This piece closes the rear of a servo motor and carries a bearing, the power connector and the encoder. Lengths run rearward from its joint with the frame; angles start at the horizontal.

- Frame: 119 mm bore, 5 mm deep, with a 1 mm O-ring in a 1.4 mm chamfer at its mouth; four M6 × 25 screws on a 133 mm circle from 30°, threads 18 mm deep.
- Potted winding: 114 mm across, 10 mm in, with a 61 mm opening for the bearing boss; its power plug reaches 19 mm.
- Bearing: 52 × 15 mm, from 9.5 mm, with a 2.4 mm spring washer behind. It carries 660 N, must slide lengthwise and must not creep round.
- Shaft tail: 20 mm, passing through.
- Encoder cover: joint at 37.5 mm, 90 mm spigot 3.5 long, 1.5 mm O-ring, four M4 on a 101 mm circle from 70°.
- Encoder: two M3, 58 mm apart on the horizontal, level with that joint.
- Power receptacle: 35 mm square, holes 27 mm apart, seat 80.5 mm above the axis at 19.5 mm; leads arrive from inside. One M4 earth screw.
- IP67; 20,000 yearly.

So many faces on one thin shell suit die casting in A380 at 20,000 a year. Only the fits, joints, seats and holes are machined. The end wall is 3.5 mm thick and the side wall about 2.5. The inside has 2° of draft and four ribs between the bearing boss and the bell.

The die parts at the front of the connector's pedestal. A slide forms the 28 mm well inside it, which gives the leads their way up to the receptacle.

The bearing seat is bored to 52.02 mm so that the outer ring can slide. A groove 54.5 mm across holds a 1.5 mm O-ring that grips the ring against creep. The seat's floor lies at 26.9 mm, just the washer's height behind the bearing. The shaft hole is 22 mm.

The spigot has only 0.02 mm of play, because it centres the shaft. A 2.1 mm chamfer at the cover's register takes that O-ring. The earth boss is spot-faced to bare metal for a sure contact.

CAD program (build123d, mm):

```python
"""Rear bracket."""

import functools
import math
from build123d import *

STOCK = 0.5  # on cast faces that are machined
SEAT_STOCK = 0.3  # a side, at the tight end of a cast seat
DRAFT = 1.5  # outside faces of the castings
CORE_DRAFT = 2.5  # faces that shrink onto a core
BLEND = 0.8  # at the roots of ribs, pads and bosses
LEAD_IN = 0.5
SPIGOT_PLAY = 0.02
WALL = 3.5  # the end wall
PITCH = {2: 0.4, 2.5: 0.45, 3: 0.5, 4: 0.7, 5: 0.8, 6: 1}
CLEARANCE = {2: 2.2, 2.5: 2.9, 3: 3.4, 4: 4.5, 6: 6.4}
FLANGE = 130
TIE_CIRCLE = 133
TIE_ANGLE = 30
TIE_SCREW = 6
RIB_T = 2.5
FRAME_Z, FRAME_L, BODY_D = 19, 78.5, 125
GROUP_IN, GROUP_OUT, GROUP_TOP = 27, 38.4, 63.5  # the frame has two groups of fins on each side, this far off its centre; the lugs here match their ends
FIN_EDGE = 0.5
GROUP_W, GROUP_AT = GROUP_OUT - GROUP_IN, (GROUP_OUT + GROUP_IN) / 2
STATOR_D = 118
REAR_SPIGOT_D = 119
SPIGOT_L = 4.5
CRUSH = 1.4
REAR_Z = FRAME_Z + FRAME_L
RIM_T, LUG_T = 3.5, 9.5
BELL_D, BELL_START, BELL_L = 119, 6.5, 30.5
BELL_FINS, BELL_FIN_T = (36, 30, 24, 18, 12), 2.6
RING_D, RING_END, REGISTER_D, REGISTER_L = 98, 37.5, 90, 4.2
REAR_ROOM_D, ROOM_DRAFT, REAR_BOSS_D, REAR_BOSS_END, SHAFT_HOLE, REAR_RIB_TOP = 115, 2, 59, 9, 22, 19
PEDESTAL, PEDESTAL_TOP, PEDESTAL_DRAFT, POWER_AT = 35, 80.5, 0.7, 19.5
PEDESTAL_FRONT = POWER_AT - PEDESTAL / 2
WELL_D, WELL_FLOOR = 28, 48  # the leads' way up the pedestal
COVER_CIRCLE, COVER_ANGLE, COVER_SCREW, COVER_BOSS_D, COVER_THREAD = 101, 70, 4, 9, 8
EARTH_R = 39
EARTH_ANGLE = 115
EARTH_BOSS_END = 21
EARTH_SCREW = 4
WING_SPAN, WING_SCREW, WING_BOSS_D, WING_THREAD = 58, 3, 7.5, 7
COVER_CORD = 1.5
POWER_HOLES = 27
SEMS = 3
SEMS_THREAD = 7.2
REAR_BEARING, REAR_BEARING_Z = (25, 52, 15), 107  # 6205, floating
FLOAT_PLAY = 0.02
WAVE = dict(outside=51.6, bore=43.5, t=0.6, height=2.4)  # 3.9 high when free, 100 N at this height
REAR_SEAT_FLOOR = REAR_BEARING_Z + REAR_BEARING[2] + WAVE["height"] - REAR_Z
CREEP_GROOVE_D = 54.5
CREEP_GROOVE_W = 2
CREEP_AT = 14.5
ON_AXIS = (Align.CENTER, Align.CENTER, Align.MIN)


def lean(depth, angle):
    """What a face gives way over a depth, at that draft."""
    return depth * math.tan(math.radians(angle))


def polar(radius, angle):
    return radius * math.cos(math.radians(angle)), radius * math.sin(math.radians(angle))


def circle_of(diameter, count, first):
    return [polar(diameter / 2, first + 360 * k / count) for k in range(count)]


def square_of(pitch, x=0, y=0):
    return [(x + i * pitch / 2, y + j * pitch / 2) for i, j in ((1, 1), (-1, 1), (-1, -1), (1, -1))]


def outline(corners, plane=Plane.XY):
    """A sketch through corners (u, v), or (u, v, radius) where they are rounded."""
    with BuildSketch(plane) as sketch:
        Polygon(*[corner[:2] for corner in corners], align=None)
        for u, v, radius in (corner for corner in corners if len(corner) == 3):
            fillet(sketch.vertices().sort_by_distance((u, v, 0))[0], radius)
    return sketch.sketch


def half_section(corners):
    """A sketch through corners (r, z), to be revolved about z."""
    return outline(corners, Plane.XZ)


def drill_depth(size, thread):
    """A blind hole is drilled this deep for that length of thread."""
    return thread + 2.5 * PITCH[size]


@functools.cache
def tapped_hole(size, thread):
    """A blind tapped hole that runs down from z = 0 and ends in the drill's point."""
    core, depth = (size - PITCH[size]) / 2, drill_depth(size, thread)
    with BuildPart() as hole:
        revolve(half_section([(0, 0), (size / 2, 0), (size / 2, -thread), (core, -thread), (core, -depth), (0, -depth - lean(core, 20))]), Axis.Z)
    return hole.part


@functools.cache
def cored_lead(drill, depth):
    """What a tapered pin of the die leaves for a drill to follow, down from z = 0."""
    mouth, draft = drill / 2 - 0.15, 10 / math.sqrt(depth)
    with BuildPart() as lead:
        Cone(mouth - lean(depth, draft), mouth, depth, align=(Align.CENTER, Align.CENTER, Align.MAX))
    return lead.part


def facing_up(x, y, z):
    return Plane((x, y, z), x_dir=(1, 0, 0), z_dir=(0, 1, 0))


def lugs(sides, grow=0.0):
    """Lugs that match the ends of the frame's fin groups: those on side -1 take the screws, those on side 1 take none."""
    with BuildSketch() as sketch:
        with PolarLocations(0, 4):
            with Locations(*[(side * GROUP_AT, GROUP_TOP + grow) for side in sides]):
                RectangleRounded(GROUP_W + 2 * grow, 2 * GROUP_W, FIN_EDGE + grow, align=(Align.CENTER, Align.MAX))
        Circle(STATOR_D / 2, mode=Mode.SUBTRACT)
    return sketch.sketch


TIE_HOLES = circle_of(TIE_CIRCLE, 4, TIE_ANGLE)
COVER_HOLES = circle_of(COVER_CIRCLE, 4, COVER_ANGLE)
WING_HOLES = circle_of(WING_SPAN, 2, 0)
EARTH_HOLE = polar(EARTH_R, EARTH_ANGLE)


def spigot_cut(diameter, face, length, way):
    """Corners (r, z) of what the lathe takes off a joint face and its spigot, which points that way along z."""
    r, tip, far = diameter / 2, face + way * length, face + way * 2 * length
    inner = r - 5
    return [(FLANGE, face), (r, face), (r, tip - way * LEAD_IN), (r - LEAD_IN, tip), (inner, tip), (inner, far), (FLANGE, far)]


def pedestal_well():
    """The room that the die's slide leaves in the pedestal."""
    depth = PEDESTAL_TOP + 2 - WELL_FLOOR
    with BuildPart() as well:
        with Locations(facing_up(0, WELL_FLOOR, POWER_AT)):
            Cone(WELL_D / 2 - lean(depth, 2), WELL_D / 2, depth, align=ON_AXIS)
    return well.part


@functools.cache
def rear_casting():
    """The rear bracket as it leaves the die, which parts at the front of the pedestal."""
    body, bell, ring, spigot, room = BODY_D / 2, BELL_D / 2, RING_D / 2, REAR_SPIGOT_D / 2, REAR_ROOM_D / 2
    seat, boss, register = REAR_BEARING[1] / 2 - SEAT_STOCK, REAR_BOSS_D / 2, REGISTER_D / 2 - SEAT_STOCK
    nose, floor, ring_top = -SPIGOT_L - STOCK, BELL_L - WALL, RING_END + STOCK
    with BuildPart() as casting:
        revolve(half_section([  # spigot, rim, bell and the ring for the cover
            (0, nose), (spigot + SEAT_STOCK, nose), (spigot + STOCK, -STOCK, 0.6), (body, -STOCK), (body, RIM_T), (bell, BELL_START, 2),
            (bell - lean(BELL_L - BELL_START, DRAFT), BELL_L, 1.5), (ring + lean(ring_top - BELL_L, CORE_DRAFT), BELL_L, 1), (ring, ring_top), (0, ring_top)]), Axis.Z)
        for side, top in ((-1, LUG_T), (1, RIM_T)):  # lugs, drafted both ways from the parting
            for lug in (Pos(0, 0, PEDESTAL_FRONT) * lugs((side,))).faces():
                extrude(lug, amount=PEDESTAL_FRONT + STOCK, dir=(0, 0, -1), taper=DRAFT)
                extrude(lug, amount=top - PEDESTAL_FRONT, dir=(0, 0, 1), taper=DRAFT)
        with BuildSketch(Plane.XY.offset(RIM_T)):  # fins, on the half of each side that has no screw
            for turn in (0, 90, 180, 270):
                for off in BELL_FINS if turn else BELL_FINS[:3]:
                    with Locations(Rot(0, 0, turn) * Pos(off, math.sqrt((body - 0.1) ** 2 - (off + 0.6) ** 2))):
                        RectangleRounded(BELL_FIN_T, 10, 1.1, align=(Align.CENTER, Align.MAX))
        extrude(amount=BELL_L - RIM_T, taper=1)
        with BuildSketch(Plane.XY.offset(PEDESTAL_FRONT)):
            top = PEDESTAL_TOP + SEAT_STOCK + lean(PEDESTAL, PEDESTAL_DRAFT)
            with Locations((0, top)):
                Rectangle(PEDESTAL + 0.4, top - register + 2, align=(Align.CENTER, Align.MAX))
        extrude(amount=PEDESTAL, taper=PEDESTAL_DRAFT)
        fillet(casting.edges(Select.NEW), BLEND)
        with BuildSketch(Plane.XY.offset(BELL_L)):  # bosses for the cover
            with Locations(*COVER_HOLES):
                Circle(COVER_BOSS_D / 2 + lean(ring_top - BELL_L, CORE_DRAFT))
        extrude(amount=ring_top - BELL_L, taper=CORE_DRAFT)
        revolve(half_section([  # room for the coil ends and the board, and the cored bearing seat
            (0, nose), (room, nose), (room - lean(floor - nose, ROOM_DRAFT), floor, 2),
            (boss + lean(floor - REAR_BOSS_END, CORE_DRAFT), floor, 2), (boss, REAR_BOSS_END, 0.8), (seat, REAR_BOSS_END),
            (seat - lean(REAR_SEAT_FLOOR - REAR_BOSS_END, CORE_DRAFT), REAR_SEAT_FLOOR - STOCK, 0.8), (SHAFT_HOLE / 2 + 0.4, REAR_SEAT_FLOOR - STOCK),
            (SHAFT_HOLE / 2, BELL_L), (register - lean(ring_top - BELL_L, 4), BELL_L, 1), (register, ring_top), (0, ring_top)]), Axis.Z, mode=Mode.SUBTRACT)
        with BuildSketch(Plane.XY.offset(floor)):  # ribs
            with PolarLocations((boss + room) / 2 - 0.25, 4, COVER_ANGLE):
                Rectangle(room - boss + 1.5, RIB_T + 1)
        extrude(amount=REAR_RIB_TOP - floor, taper=3)
        fillet(casting.edges(Select.NEW), BLEND)
        with BuildSketch(Plane.XY.offset(floor)):  # backing for the cover's screws
            with Locations(*COVER_HOLES):
                Circle(COVER_BOSS_D / 2 - 0.5)
        extrude(amount=-WALL, taper=5)
        with BuildSketch(Plane.XY.offset(floor)):  # earth boss
            with Locations(EARTH_HOLE):
                Circle(COVER_BOSS_D / 2 + 0.5)
        extrude(amount=EARTH_BOSS_END - STOCK - floor, taper=4)
        with BuildSketch(Plane.XY.offset(BELL_L)):  # bosses for the encoder's wings
            with Locations(*WING_HOLES):
                Circle(WING_BOSS_D / 2 + lean(ring_top - BELL_L, 4))
        extrude(amount=ring_top - BELL_L, taper=4)
        with BuildSketch(Plane.XY.offset(BELL_L)):  # and their ribs
            with PolarLocations((WING_SPAN / 2 + ring) / 2 - 1, 2):
                Rectangle(ring - WING_SPAN / 2 - 2, RIB_T + 0.5)
        extrude(amount=2.5, taper=5)
        add(pedestal_well(), mode=Mode.SUBTRACT)
        with Locations(*[(x, y, ring_top) for x, y in COVER_HOLES]):
            add(cored_lead(COVER_SCREW - PITCH[COVER_SCREW], COVER_THREAD - 1), mode=Mode.SUBTRACT)
        with Locations(*[(x, y, LUG_T) for x, y in TIE_HOLES]):
            add(cored_lead(CLEARANCE[TIE_SCREW], LUG_T - PEDESTAL_FRONT - STOCK), mode=Mode.SUBTRACT)
    return casting.part


seat, register, crush = (REAR_BEARING[1] + FLOAT_PLAY) / 2, REGISTER_D / 2, CRUSH * COVER_CORD
with BuildPart() as bracket:
    add(rear_casting())
    revolve(half_section(spigot_cut(REAR_SPIGOT_D - SPIGOT_PLAY, 0, SPIGOT_L, -1)), Axis.Z, mode=Mode.SUBTRACT)
    revolve(half_section([  # bearing seat
        (0, REAR_BOSS_END), (seat + LEAD_IN, REAR_BOSS_END), (seat, REAR_BOSS_END + LEAD_IN), (seat, REAR_SEAT_FLOOR), (0, REAR_SEAT_FLOOR)]), Axis.Z, mode=Mode.SUBTRACT)
    with Locations((0, 0, CREEP_AT)):  # groove for its O-ring
        Cylinder(CREEP_GROOVE_D / 2, CREEP_GROOVE_W, mode=Mode.SUBTRACT)
    revolve(half_section([  # the cover's face and register
        (0, RING_END), (register - 2, RING_END), (register - 2, RING_END - REGISTER_L), (register, RING_END - REGISTER_L), (register, RING_END - crush),
        (register + crush, RING_END), (BODY_D / 2, RING_END), (BODY_D / 2, RING_END + 2), (0, RING_END + 2)]), Axis.Z, mode=Mode.SUBTRACT)
    with Locations(facing_up(0, PEDESTAL_TOP, POWER_AT)):  # the receptacle's seat
        Box(2 * PEDESTAL, 2 * PEDESTAL, 2, align=ON_AXIS, mode=Mode.SUBTRACT)
        with Locations(*square_of(POWER_HOLES)):
            add(tapped_hole(SEMS, SEMS_THREAD), mode=Mode.SUBTRACT)
    with Locations(*TIE_HOLES):
        Hole(CLEARANCE[TIE_SCREW] / 2)
    with Locations(Location((*EARTH_HOLE, EARTH_BOSS_END), (180, 0, 0))):  # spot-faced to bare metal
        Cylinder(COVER_BOSS_D / 2 + 1, 2, align=ON_AXIS, mode=Mode.SUBTRACT)
        Hole(EARTH_SCREW / 2)
    for holes, size, thread in ((COVER_HOLES, COVER_SCREW, COVER_THREAD), (WING_HOLES, WING_SCREW, WING_THREAD)):
        with Locations(*[(x, y, RING_END) for x, y in holes]):
            add(tapped_hole(size, thread), mode=Mode.SUBTRACT)

result = bracket.part
```
